Six batteries stand in the hull of a tracked machine, and this tray locates them and carries their weight into the frame.

Measure from the tray's middle, forward positive. Three batteries stand abreast at 176 mm centres, in two rows at ±224.5 mm. At the foot each is 170 mm wide and 403 mm long over its end ribs. It widens to 174 × 407 mm from 184 mm up, with carrying ledges at its ends.

Cross tubes 40 mm wide, with their tops level, lie under the tray at -392, -132 and +128 mm. Another tube runs across the front, its near face at +433 mm, from 5 to 45 mm above those tops. A spacer tube 40 mm wide, 20 mm high and 500 mm long is welded across the middle of the tray's floor, between the rows. Other fittings leave 548 mm of width, and at the rear you have up to -487 mm.

The batteries weigh 216 kg, and their straps press down with a further 1.8 kN. Rain and wash water must run out. We build 60 a year.

The tray must stop the batteries from sliding and spread 2.1 + 1.8 = 3.9 kN over the tubes. At 60 a year, sheet that is laser-cut and folded needs no tooling. S235 welds straight to the frame.

The outside is 536 × 866 mm, which reaches the front tube and leaves 6 mm to the fittings on each side. Inside it is 530 × 860 mm. The batteries' feet cover 522 × 852 mm, so they drop in with 4 mm at the sides and 3 to 4 mm at the ends.

The longest unsupported stretch of floor, ahead of the front cross tube, is 285 mm. Its front end hangs on the front wall, which must be welded to the front tube. The load is 3.9 kN over 0.46 m², about 8.4 kPa, and bends a 3 mm floor to about 57 MPa even if the side walls give no help. That leaves room for jolts.

Four walls, 38 mm high, hold the batteries' feet and stiffen the edges, well below the ledges. The feet of the two rows stand 46 mm apart, and the spacer tube keeps one row from sliding toward the other. The corners stay open: this relieves the bends, saves welding and lets water out.

CAD program (CadQuery, mm):

```python
"""Battery tray."""

import math

import cadquery as cq

THIN = 3
TRAY_W, TRAY_L, TRAY_H, TRAY_R, TRAY_RELIEF = 536, 866, 38, 3, 4  # outside


def sketch_flange(plane, thickness, radius, height):
    """A flange's section: the bend begins at the origin and turns from +x up to +y."""
    outer = radius + thickness
    s = math.sqrt(0.5)
    return (
        plane.moveTo(0, 0)
        .threePointArc((outer * s, outer * (1 - s)), (outer, outer))
        .lineTo(outer, height)
        .lineTo(radius, height)
        .lineTo(radius, outer)
        .threePointArc((radius * s, outer - radius * s), (0, thickness))
        .close()
    )


floor_w, floor_l = TRAY_W - 2 * (TRAY_R + THIN), TRAY_L - 2 * (TRAY_R + THIN)
# the open corners relieve the bends and drain the tray
tray = (
    cq.Workplane("XY")
    .box(floor_w, floor_l - 2 * TRAY_RELIEF, THIN, centered=(True, True, False))
    .union(
        cq.Workplane("XY").box(floor_w - 2 * TRAY_RELIEF, floor_l, THIN, centered=(True, True, False))
    )
)
for turn, out, length in ((0, floor_w, floor_l), (90, floor_l, floor_w), (180, floor_w, floor_l), (270, floor_l, floor_w)):
    flange = (
        sketch_flange(cq.Workplane("XZ", origin=(out / 2, 0, 0)), THIN, TRAY_R, TRAY_H)
        .extrude(length / 2 - TRAY_RELIEF, both=True)
        .rotate((0, 0, 0), (0, 0, 1), turn)
    )
    tray = tray.union(flange)

result = tray
```
